Three of these, their middles 120° apart, stand between a wet, gritty bench and a finishing machine of 32 kg, or 58 kg loaded. They must stop it sliding, and keep it upright when it sways empty with 37 N m. The machine's polyethylene foot, on which glue takes badly, is flat from 194 to 224 mm from the centre line and 8 mm thick, with three 8 mm holes for each piece at 211 mm radius, at -30°, 0° and 30° from its middle; 1,500 pieces are needed a year.

Nitrile rubber grips the bench and stands the wet. It is compression moulded, so strip and stems come out as one piece.

The strip follows the foot for 60° because its length decides when the machine tips. The line between the ends of neighbouring pads lies 211 x cos 30° = 183 mm from the centre, so the empty machine resists 32 x 9.81 x 0.183 = 57 N m. Short pads at the middle holes alone would put that line at 105 mm and resist 33 N m, less than the sway.

At 20 mm wide the strip stays on the flat of the foot. It is 3 mm thick, and under the loaded machine it bears only 190 N / 4,700 mm² = 0.04 MPa.

Three 8 mm stems replace glue. Each has a barb 0.8 mm proud all round that catches behind the 8 mm floor, and a tip tapering to 5 mm that leads it through the hole.

The part in OpenSCAD (millimetres):

```openscad
// Base pad. A curved strip along the base's foot; its middle stem stands on the origin.

$fn = 96;

FOOT_W = 20;
FOOT_ARC = 60;
FOOT_T = 3;
FOOT_CIRCLE_R = 211;
FOOT_STEM_ANGLES = [-FOOT_ARC / 2, 0, FOOT_ARC / 2];
// glue takes badly on polyethylene, so the pads snap in by stems
FOOT_STEM_D = 8;
FOOT_BARB = 0.8;
FOOT_TIP_D = 5;
FOOT_TIP_H = 5;
BASE_WALL = 8;

r = FOOT_STEM_D / 2;
neck = FOOT_T + BASE_WALL;
arc_step = 0.5;
cap_step = 3.75;

function polar(radius, angle) = radius * [cos(angle), sin(angle)];

// A point of the foot's circle, which passes through the origin.
function spine(angle, shift = 0) =
    [-FOOT_CIRCLE_R, 0] + polar(FOOT_CIRCLE_R + shift, angle);

// The strip's outline: outer arc, round end, inner arc, round end.
module arc_slot() {
    end = FOOT_ARC / 2;
    polygon([
        for (a = [-end : arc_step : end]) spine(a, FOOT_W / 2),
        for (a = [cap_step : cap_step : 180 - cap_step])
            spine(end) + polar(FOOT_W / 2, end + a),
        for (a = [-end : arc_step : end]) spine(-a, -FOOT_W / 2),
        for (a = [cap_step : cap_step : 180 - cap_step])
            spine(-end) + polar(FOOT_W / 2, 180 - end + a)
    ]);
}

module stem() {
    rotate_extrude()
        polygon([
            [0, 0],
            [r, 0],
            [r, neck],
            [r + FOOT_BARB, neck],
            [FOOT_TIP_D / 2, neck + FOOT_TIP_H],
            [0, neck + FOOT_TIP_H]
        ]);
}

union() {
    linear_extrude(FOOT_T) arc_slot();
    for (angle = FOOT_STEM_ANGLES)
        translate(spine(angle)) stem();
}
```
